Copper fingers relax when warm, so a separate part has to keep them pressed on a fuse blade for years. Heights are from the jaw's seat. One pair of fingers has conical dimples, 5 mm wide, on its outer faces 41 mm up and 9.5 mm to one side of the jaw's centre. The part passes under the blade, 2.3 mm to the same side of centre, and serves as the blade's stop at 21 mm; a mirror-placed twin works on the other side. It rests on the ends of slots in the copper, about 12 mm either side of the blade's mid-plane and 16.6 mm up. A 6 mm blade opens each dimple by 0.85 mm, and the force should then be about 105 N a side. It must not close a ring round the alternating current. Each base uses four, 120,000 a year.

An open C of round wire pinches both fingers and leaves no closed steel ring. A wire former bends it from 3 mm spring steel, all in one plane; it is then stress relieved, zinc plated and baked.

The back is arched to a 6 mm radius so that its crest meets the blade at 21 mm. On each side a bow of 8 mm radius turns through 163.3° and rests on the slot's end, so the push of an arriving blade goes into the copper. Straight legs, 16.4 mm long, run up and inward to the dimples. The whole spring leans 18.5°, which carries it from 2.3 mm off centre at the crest to the dimples at 9.5.

The tip is 26 mm from the bottom of the bow, so 107 N gives 107 × 26/2.65 = 1050 MPa in bending. Hard-drawn patented wire carries that. Bows of 160° would fall short of 105 N: the tips would only just reach the dimples of the closed fingers, and the blade would bend each side by no more than 0.85 mm. At about 58 N/mm a side, for a C free to flex on its slots, that is 49 N. So the bows are closed 3.3° further, and each free tip stands 1 mm nearer the middle; 1.85 mm then gives 107 N. To fit the spring, a tool spreads each tip 2.7 mm, over the copper and into its dimple. That takes 157 N and 1540 MPa for a moment, close to what the wire bears without a set, so the tool needs a stop. The force itself is an estimate to be measured on samples.

CAD program (build123d, mm):

```python
"""Jaw spring, drawn free and flat, without its lean.

The origin is the wire's middle at the crest, 19.5 mm above the jaw's seat; Y points up the spring.
"""

from build123d import *

WIRE, SPRING_R, SPRING_ANGLE, SPRING_LEG = 3, 8, 163.3, 16.4  # the angle sets each free tip 1 mm inside its place on the closed fingers
CREST_R, CREST_ANGLE = 6, 34  # its back is arched up as the blade's stop


def spring_line():
    """Middle line of a jaw spring: a crest, two bows and two legs."""
    with BuildLine() as line:
        crest = CenterArc((0, -CREST_R), CREST_R, 90 - CREST_ANGLE, 2 * CREST_ANGLE)
        bow = JernArc(crest @ 0, -(crest % 0), SPRING_R, SPRING_ANGLE)
        leg = PolarLine(bow @ 1, SPRING_LEG, SPRING_ANGLE - CREST_ANGLE)
        mirror([bow, leg], Plane.YZ)
    return line.wire()


path = spring_line()
with BuildPart() as spring:
    with BuildSketch(Plane(path @ 0, z_dir=path % 0)):
        Circle(WIRE / 2)
    sweep(path=path)

result = spring.part
```
